To lift a gate valve's wedge, the stem rises 17 mm without turning, and its tip may stand no higher than 190 mm when raised. With heights from the pipe axis and the valve shut, its foot hooks into a slot 11 mm wide from 11.5 to 16 mm, under a 5.5 mm opening that ends at 21 mm; it passes a 10.5 mm bonnet bore, whose 45 degree seat, 12.5 mm wide at 44 mm, must stop it at full lift; packing for a 10 mm shank lies from 62 to 77 mm and the gland flange ends at 99.5 mm; a sleeve at 35 HRC drives it by a left-hand 9 x 2 trapezoidal thread from 128.5 to 145.5 mm, with an 11 mm bore below. It carries 7.2 kN and 6.9 N m, API 602 asks for 9.5 mm of shank and for any break to fall outside the shell, and 20,000 are needed yearly.

I upset the head on 420 wire, which saves turning a whole bar down from 13.5 mm. The stem is hardened to 25 HRC, softer than the sleeve so that the threads do not gall, and the 10 mm shank and the stop cone are ground.

The head is 4 mm thick with flats 9.5 mm apart. The waist above it is 5 mm wide and keeps 66 mm². The weakest place is meant to be the 6.4 mm relief at the foot of the thread, with 32 mm². It starts at 104 mm, above the gland flange even when shut. There 7.2 kN gives 224 MPa, and about 320 MPa with the torque.

The thread is 9 mm, smaller than the shank, so the gland passes over it, and a short cone from 8.6 mm leads it on. The collar's 45 degree cone meets the bonnet seat after 17 mm. The tip then stands at 170 mm, against 153 mm shut.

The model, in FreeCAD:

```python
"""Stem."""

import math

import FreeCAD as App
import Part
from FreeCAD import Vector

slot_z = 11.5
slot_h = 4.5
slot_play = 0.5
stem_d, stem_top_z, shank_top_z, stroke = 10, 153, 104, 17  # API 602 asks for a shank of 9.5 or more
shank_tip_d, shank_cone_l = 8.6, 1.5  # lead-in for gland and packing
screw_d, stem_root_d, lead, flank, groove_tip = 9, 6.5, 2, 15, 0.7
relief_d, stem_relief = 6.4, 1.5  # a run-out for the threading tool
head_d, head_w, head_t, waist_w, waist_h = 13.5, 9.5, slot_h - slot_play, 5, 6.5  # T-head
backseat_z = 44
backseat_d = 12.5
cone_z = backseat_z - stroke + backseat_d / 2  # apex of the stem's 45 degree cone that meets the backseat
sleeve_top_z = 145.5
wheel_turn = 79
stem_groove_z = sleeve_top_z + lead * (4.5 + wheel_turn / 360)  # where the groove crosses +X, in mesh with the sleeve


def polygon(points):
    """A closed wire in the XZ plane."""
    return Part.makePolygon([Vector(x, 0, z) for x, z in points + points[:1]])


def revolved(points):
    """The solid of revolution about Z."""
    return Part.Face(polygon(points)).revolve(Vector(0, 0, 0), Vector(0, 0, 1), 360)


def thread_grooves(root_d, crest_d, from_z, turns):
    """The turns of the left-hand trapezoidal groove, upward from from_z."""
    over_d = crest_d + (0.4 if crest_d > root_d else -0.4)
    mouth = groove_tip + abs(over_d - root_d) * math.tan(math.radians(flank))
    helix = Part.makeHelix(100 * lead, 100 * lead, 100 * root_d / 2, 0, True)
    helix.scale(0.01)
    profile = polygon([(root_d / 2, -groove_tip / 2), (over_d / 2, -mouth / 2),
                       (over_d / 2, mouth / 2), (root_d / 2, groove_tip / 2)])
    turn = Part.Wire(helix.Edges).makePipeShell([profile], True, True)
    return [turn.translated(Vector(0, 0, from_z + k * lead)) for k in range(turns)]


r, h, t, root = stem_d / 2, head_d / 2, screw_d / 2, relief_d / 2
head = revolved([(0, slot_z), (h - 0.5, slot_z), (h, slot_z + 0.5), (h, cone_z - h), (r, cone_z - r), (0, cone_z - r)])
head = head.rotated(Vector(0, 0, 0), Vector(0, 0, 1), 90)  # the seam goes to the side of the flats
shank = revolved([(0, cone_z - r), (r, cone_z - r), (r, shank_top_z - shank_cone_l),
                  (shank_tip_d / 2, shank_top_z), (root, shank_top_z), (root, shank_top_z + stem_relief), (t, shank_top_z + stem_relief),
                  (t, stem_top_z - 0.8), (t - 0.8, stem_top_z), (0, stem_top_z)])
for z, width, height in ((slot_z, head_w, head_t), (slot_z + head_t, waist_w, waist_h)):  # flats of head and waist
    for y in (width / 2, -width / 2 - head_d):
        head = head.cut(Part.makeBox(2 * head_d, head_d, height, Vector(-head_d, y, z)))
stem = head.fuse(shank)
turns = int((stem_groove_z - shank_top_z) / lead)
for groove in thread_grooves(stem_root_d, screw_d, stem_groove_z - turns * lead, turns):
    stem = stem.cut([groove], 1e-5)

result = stem
Part.show(result)
```
